Make the front cover for the cross beam of a pipetting robot: it narrows the open front of the beam's channel, where a belt and a rail run, yet lets the head's two link posts travel along it. Heights are from the beam's lower edge and x from its middle. The channel is open from 22 to 90 mm; the posts sweep x = ±167 mm between 41 and 61 mm. The beam's front has M3 threads at x = ±54 and ±157, 7 and 108 mm up, and at x = ±203, 17 and 95 mm up. The head's plate passes 4.5 mm in front of the beam, and a guide carriage passes 118 mm up. The surrounding frame is 440 mm wide inside, and the legs' front edges, out to x = ±218 mm and 2.5 mm behind the beam's face, should be hidden. It is wiped daily with 70% ethanol and carries no load; 150 a year.

Everything here has to fit in the 4.5 mm between beam and head plate. A 1.52 mm sheet with low button heads, 1.65 mm high, leaves 1.3 mm. Ordinary cap heads of 3 mm would add up to 4.52 mm and scrape.

A flat sheet with holes is plain laser work, with no bend. The aluminium is powder coated black.

- **Outline:** 439 x 117 mm. The width covers the legs' edges and leaves 0.5 mm to the frame at each end. The top edge stays 1 mm under the guide carriage.
- **Slot:** 350 x 38 mm with 6 mm corners. The posts stop 8 mm short of its ends and run 4 mm above its lower edge. It lies at the channel's middle, so a 15 mm lip covers the channel above and below.
- **Holes:** twelve of 3.4 mm, over the beam's solid edges, which back the sheet along all but the last 11 mm at each end.

The model, in FreeCAD:

```python
"""Face plate, where it sits in the robot: the beam's lower edge is at z = 351 and its front at y = 636.5, with the head toward -y."""

import FreeCAD as App
import Part
from FreeCAD import Vector

SHEET = 1.52


def grid(xs, ys, zs):
    """Every point of the given coordinates; each may be one number or several."""
    xs, ys, zs = [v if hasattr(v, "__iter__") else [v] for v in (xs, ys, zs)]
    return [Vector(x, y, z) for x in xs for y in ys for z in zs]


def pair(half, middle=0):
    return middle + half, middle - half


FACE_Y = 636.5
FACE_X = 220
FACE_Z = (351, 468)
FACE_SCREWS = grid((*pair(54), *pair(157)), FACE_Y, (358, 459)) + grid(pair(203), FACE_Y, (368, 446))


def slab(xs, ys, zs, radius):
    """A box between the given places, with its four edges along y rounded."""
    size = [max(v) - min(v) for v in (xs, ys, zs)]
    box = Part.makeBox(*size, Vector(min(xs), min(ys), min(zs)))
    corners = [e for e in box.Edges if abs(e.tangentAt(e.FirstParameter).y) > 0.9]
    return box.makeFillet(radius, corners)


span = (FACE_Y - SHEET, FACE_Y)
plate = slab(pair(FACE_X - 0.5), span, FACE_Z, 2)
window = slab(pair(175), span, (388, 426), 6)
holes = [Part.makeCylinder(3.4 / 2, SHEET, p, Vector(0, -1, 0)) for p in FACE_SCREWS]

result = plate.cut([window] + holes)
Part.show(result)
```
